- What it is for: a robot's lower arm carries its cable harness in an open trough along its outer side. This part closes the trough.
- Datum: the middle of the screw pattern, with the length running along the arm.
- Trough: about 69 mm wide, between two machined rims some 4 mm wide. Toward the lower end, from about −125 mm on, the rims fall away by a few millimetres.
- Threads: four M5, at ±32 mm across and ±130 mm along, in 13 mm bosses level with the rims.
- Limits: 80 mm wide overall. The harness enters and leaves beyond ±150 mm, and those ends stay open.
- The arm swings at up to 200°/s among spatter and dust. People lean on it: allow 100 N at any point.
- It comes off whenever the harness is serviced. 4,000 are needed a year.

The bosses and nearly all of the rims lie in one plane, so the cover can stay a plain flat sheet with no bends. It is laser-cut from 2 mm DC01, tumbled and painted.

The width of 78 mm reaches across both rims, with about 4 mm of overlap on each side. It also leaves 7 mm from the screw holes' centres to the edge. The length of 288 mm runs 14 mm past the screws at each end and stops short of where the harness comes out. At the lower end a narrow gap stays along the sides, next to the open mouth.

Leaning on the middle with 100 N bends the sheet about 0.05 mm across the trough (0.185 × F × b² / (E × t³), with b = 69 mm), far from touching the cables. Holes of 5.5 mm take button-head screws, which give a passing hose little to catch on. The corners have a 6 mm radius for the same reason.

The model, in build123d:

```python
"""Arm cover, seen from outside: x runs across the arm, y up along it.

The middle of the screw pattern lies at x = -45, y = 310; the face on the rims is at z = 0.
"""

import math
from build123d import *

CLEAR = {3: 3.4, 4: 4.5, 5: 5.5, 6: 6.6, 8: 9, 10: 11, 16: 18}
SHEET_T = 2
ARM_MID_X = -45
ARM_COVER = (78, 288)
ARM_COVER_Z = 310
ARM_COVER_SCREWS = [(ARM_MID_X + x, ARM_COVER_Z + z) for x in (-32, 32) for z in (-130, 130)]


def outline(points, inset=0):
    """A face from corners (u, v) or (u, v, radius), drawn in by `inset` all round."""
    spots = [Vector(p[0], p[1]) for p in points]
    sense = math.copysign(1, sum(a.cross(b).Z for a, b in zip(spots, spots[1:] + spots[:1])))
    turns = []
    for before, here, after, p in zip(spots[-1:] + spots[:-1], spots, spots[1:] + spots[:1], points):
        a, b = (before - here).normalized(), (after - here).normalized()
        half, middle, convex = math.acos(a.dot(b)) / 2, (a + b).normalized(), math.copysign(1, b.cross(a).Z) * sense
        here += middle * (convex * inset / math.sin(half))
        r = max(p[2] - convex * inset, 1) if len(p) > 2 else 0
        turns.append((here + a * (r / math.tan(half)), here + middle * (r / math.sin(half) - r), here + b * (r / math.tan(half))))
    edges = []
    for turn, following in zip(turns, turns[1:] + turns[:1]):
        if turn[0] != turn[2]:
            edges.append(Edge.make_three_point_arc(*turn))
        edges.append(Edge.make_line(turn[2], following[0]))
    return Face(Wire(edges))


def oblong(w, h, r, middle=(0, 0)):
    return [(middle[0] + a * w / 2, middle[1] + b * h / 2, r) for a, b in ((-1, -1), (1, -1), (1, 1), (-1, 1))]


def flat_sketch(points, holes=(), windows=()):
    """A blank: its outline, less round holes (places, diameter) and windows."""
    with BuildSketch() as blank:
        add(outline(points))
        for places, d in holes:
            with Locations(*places):
                Circle(d / 2, mode=Mode.SUBTRACT)
        for window in windows:
            add(outline(window), mode=Mode.SUBTRACT)
    return blank.sketch


def arm_cover_blank():
    return flat_sketch(oblong(*ARM_COVER, 6, (ARM_MID_X, ARM_COVER_Z)), [(ARM_COVER_SCREWS, CLEAR[5])])


with BuildPart() as cover:
    extrude(arm_cover_blank(), SHEET_T)

result = cover.part
```
